A mower's plastic blade disc has to be carried on a motor shaft at 3,000 rpm without wobbling, by a part made 60,000 times a year. From the disc's upper face, z up: the disc is 3 mm thick with a 12.2 mm bore and three 4.5 mm holes on a 30 mm circle for M4 × 8 screws from below; the shaft is 8 mm thick from z = -1.5 to a 10 mm shoulder at z = 13, with a flat 3.5 mm from its axis between z = 1.5 and 12 and an M4 thread in its end for a screw with a 12 mm washer. The motor gives 0.4 N m at its peak, a lost blade pulls sideways with 24 N, and wet grass gets everywhere.

Wobble comes from a face that isn't square to the bore, so I turn bore, face and spigot in one chucking from aluminium bar. The metal also gives threads that survive repeated disc changes.

The 12 mm spigot centres the disc, and a 42 mm flange backs it well outside its screws. The flange is 5 mm thick: an M4 × 8 screw passes 3 mm of disc and so has 5 mm of thread.

Above it an 18 mm boss runs up to the shaft's shoulder at 13 mm. The spigot reaches 2 mm down, half a millimetre past the shaft's end, so the washer presses on the hub and clamps it against the shoulder. A set screw at 9 mm bears on the flat. A turning shaft pushes it back at the edge of its 2.5 mm tip, 1.25 mm off the axis, so at 0.4 N m it sees about 0.4 / 0.00125 = 320 N even without the clamp's help, which is little for an M4 thread. The boss leaves 5.5 mm of depth there, enough for a 5 mm screw that doesn't stick out.

The model, in build123d:

```python
"""Disc hub."""

import math
from build123d import *

DRAFT = 1
RIB_DRAFT = 0.6
HUB_D = 42
HUB_T = 5
HUB_H = 13
HUB_PCD = 30
HUB_BOSS = 18
HUB_SPIGOT = 12
CUT_SHAFT_D = 8


def lean(height, draft=DRAFT):
    return abs(height) * math.tan(math.radians(draft))


def polar(r, angle, x=0, y=0):
    return x + r * math.cos(math.radians(angle)), y + r * math.sin(math.radians(angle))


def cone(at, z0, z1, d, draft=RIB_DRAFT):
    """d across at z0, narrowing toward z1; a negative draft widens it."""
    plane = Plane((*at[:2], z0), x_dir=(1, 0, 0), z_dir=(0, 0, z1 - z0))
    if not draft:
        return Solid.make_cylinder(d / 2, abs(z1 - z0), plane)
    return Solid.make_cone(d / 2, d / 2 - lean(z1 - z0, draft), abs(z1 - z0), plane)


def pin(at, z0, z1, d):
    return cone(at, z0, z1, d, 0)


def around(count, r, first=0, x=0, y=0):
    return [polar(r, first + 360 * k / count, x, y) for k in range(count)]


SET_SCREW_Z = 9

with BuildPart() as hub:
    with BuildSketch(Plane.XZ):
        Polygon((0, -2), (HUB_SPIGOT / 2 - 0.5, -2), (HUB_SPIGOT / 2, -1.5), (HUB_SPIGOT / 2, 0), (HUB_D / 2, 0), (HUB_D / 2, HUB_T), (HUB_BOSS / 2, HUB_T), (HUB_BOSS / 2, HUB_H), (0, HUB_H), align=None)
    revolve(axis=Axis.Z)
    add([pin((0, 0), -3, 20, CUT_SHAFT_D), *[pin(p, -1, HUB_T, 4) for p in around(3, HUB_PCD / 2, 90)]], mode=Mode.SUBTRACT)
    add(Plane.XZ * pin((0, SET_SCREW_Z), 0, 12, 4), mode=Mode.SUBTRACT)

result = hub.part
```
